On a drone's landing gear, level rails carry the battery box between leaning legs. Your piece joins one rail end to one leg.

Datum: the point where the two axes meet. The leg, a 20 mm tube, runs through without a break and leans 20° from upright, in the plane of the rail. It has a 3.2 mm hole for an M3 bolt through the datum, square to that plane. The rail, also a 20 mm tube, ends 17 mm from the datum and has an upright 3.2 mm hole at 34 mm.

At full thrust each joint hangs 140 N from the leg; landings shake it. The piece is threaded onto the leg from its end, and the rail is then pushed in. Outdoors, wet. 800 a year.

The joint is a ring for the leg with a socket for the rail, 20 degrees off square. I mill it from 6061-T6 bar: the leaning ring on an angle plate, the socket upright. 800 a year doesn't call for a casting tool.

Both bores are 20.15 mm, so the tubes slide in by hand. The outside is 24 mm, which leaves a wall of 1.9 mm. The socket runs to 44 mm from the datum and holds 27 mm of rail, enough to keep it from rocking on its bolt. The socket's floor is at 17 mm. Because the leg's bore leans, the metal between the two bores thins to about 2.5 mm at one side.

One M3 bolt through the ring keeps the tee at its height on the leg: 140 N in double shear is about 14 MPa. A second one holds the rail. Both pass 3.2 mm holes drilled in a jig to match the tubes. It is tumbled and anodised black.

CAD program (CadQuery, mm):

```python
"""Rail tee. The origin is the datum; z runs along the level rail, away from the leg, and y is up."""

import cadquery as cq

LEG_D = 20
SLIP = 0.15  # play of a tube in its clamp or socket
LEAD_IN = 0.4  # chamfer at the mouth of a seat
CROSS_HOLE = 3.2  # for M3 bolts through tubes
SPLAY = 20
TEE_D, TEE_CORNER, TEE_BLOCK, TEE_L, TEE_FLOOR = 24, 6, 19, 44, 17
TEE_CROSS = 34

ring = cq.Workplane("XZ").transformed(rotate=(SPLAY, 0, 0))
outline = (
    ring.moveTo(-TEE_D / 2, 0)
    .threePointArc((0, -TEE_D / 2), (TEE_D / 2, 0))
    .lineTo(TEE_D / 2, TEE_L)
    .lineTo(-TEE_D / 2, TEE_L)
    .close()
    .extrude(TEE_L, both=True)
)
socket = cq.Workplane("XY", origin=(0, 0, TEE_BLOCK)).circle(TEE_D / 2).extrude(TEE_L - TEE_BLOCK)
seat = cq.Workplane("XY", origin=(0, 0, TEE_FLOOR)).circle((LEG_D + SLIP) / 2).extrude(TEE_L - TEE_FLOOR)
bore = ring.circle((LEG_D + SLIP) / 2).extrude(TEE_L, both=True)
ring_hole = cq.Workplane("YZ").circle(CROSS_HOLE / 2).extrude(TEE_D, both=True)
socket_hole = cq.Workplane("XZ", origin=(0, 0, TEE_CROSS)).circle(CROSS_HOLE / 2).extrude(TEE_D, both=True)

result = (
    cq.Workplane("XY", origin=(0, 0, TEE_BLOCK))
    .rect(TEE_D, TEE_D)
    .extrude(-TEE_L)
    .edges("|Z")
    .fillet(TEE_CORNER)
    .intersect(outline)
    .union(socket)
    .cut(seat)
    .faces(">Z")
    .edges(cq.selectors.RadiusNthSelector(0))
    .chamfer(LEAD_IN)
    .cut(bore)
    .cut(ring_hole)
    .cut(socket_hole)
)
```
